A heat sensor on a robot's head looks through a thin lens, 25.4 mm across, whose focal length is 12.7 mm, and one housing a year must hold the two in line. The sensor's round board is 22 mm across and 1.6 mm thick, with the sensing element 4.2 mm above it and 2.2 mm screws, 6.5 mm long, at 7.6 mm to each side of its centre. The housing stands on a 1.5 mm metal plate with screws of the same kind and spacing coming from behind, a glued ring of 26.2 mm bore goes over its mouth to trap the lens, and a three-wire lead in a 6 mm grommet leaves at the side, 8 mm above the board's back, parallel to the line through the board's two screws and 6.6 mm beside it; use is indoors.

Focus decides the inside. With the mouth at 32 mm, the board must sit at 32 − 12.7 − 4.2 − 1.6 = 13.5 mm, so two posts end there and carry it.

The same posts also hold the tube to the plate, because both pairs of screws share one spacing. A single 1.7 mm pilot runs right through each post. The board's screw reaches 4.9 mm in from the front and the plate's 5 mm from behind, which leaves 3.6 mm between their points.

The tube is 26 mm outside for the ring and 23 mm inside for the board, with 1.5 mm of wall and a 2 mm floor. The lens rests on the rim. A 6 mm side hole at 21.5 mm takes the grommet.

PA12 powder printing makes the posts inside a deep tube with no tooling. The black colour keeps only visible stray light down; to the heat rays that the sensor works with, PA12 of any colour is about equally dark.

CAD program (CadQuery, mm):

```python
"""Head tube. Its posts take the board's screws from the front and the plate's from behind."""

import cadquery as cq

THIN = 2
PCB = 1.6
SMALL_PILOT = 1.7
TUBE_D, TUBE_BORE, TUBE_LS, PYRO_SCREWS = 26, 23, (32, 24), [(-7.6, 0), (7.6, 0)]  # the head's tube, then the hand's
FOCUS = 12.7
PYRO_ELEMENT = 4.2
PYRO_ZS = [length - FOCUS - PYRO_ELEMENT - PCB for length in TUBE_LS]  # each board stands on posts that bring the element into focus
PYRO_PADS, PYRO_LEAD = (0, -7.6), 8  # where the lead is soldered, and how far above the board it leaves the tube
LEAD_GROMMET = 6
LEAD_GROMMET_AT = (-14, PYRO_PADS[1] + 1)


def sensor_tube(length, board):
    shell = (
        cq.Workplane("XZ")
        .polyline([(0, 0), (TUBE_D / 2, 0), (TUBE_D / 2, length - 0.4), (TUBE_D / 2 - 0.4, length), (TUBE_BORE / 2, length), (TUBE_BORE / 2, THIN), (0, THIN)])
        .close()
        .revolve(360, (0, 0), (0, 1))
    )
    posts = cq.Workplane("XY", origin=(0, 0, THIN)).pushPoints(PYRO_SCREWS).circle(5 / 2).extrude(board - THIN)
    pilots = cq.Workplane("XY").pushPoints(PYRO_SCREWS).circle(SMALL_PILOT / 2).extrude(board)
    lead = (
        cq.Workplane("YZ")
        .center(LEAD_GROMMET_AT[1], board + PYRO_LEAD)
        .circle(LEAD_GROMMET / 2)
        .extrude(-TUBE_D)
    )
    return shell.union(posts).cut(pilots).cut(lead)


result = sensor_tube(TUBE_LS[0], PYRO_ZS[0])
```
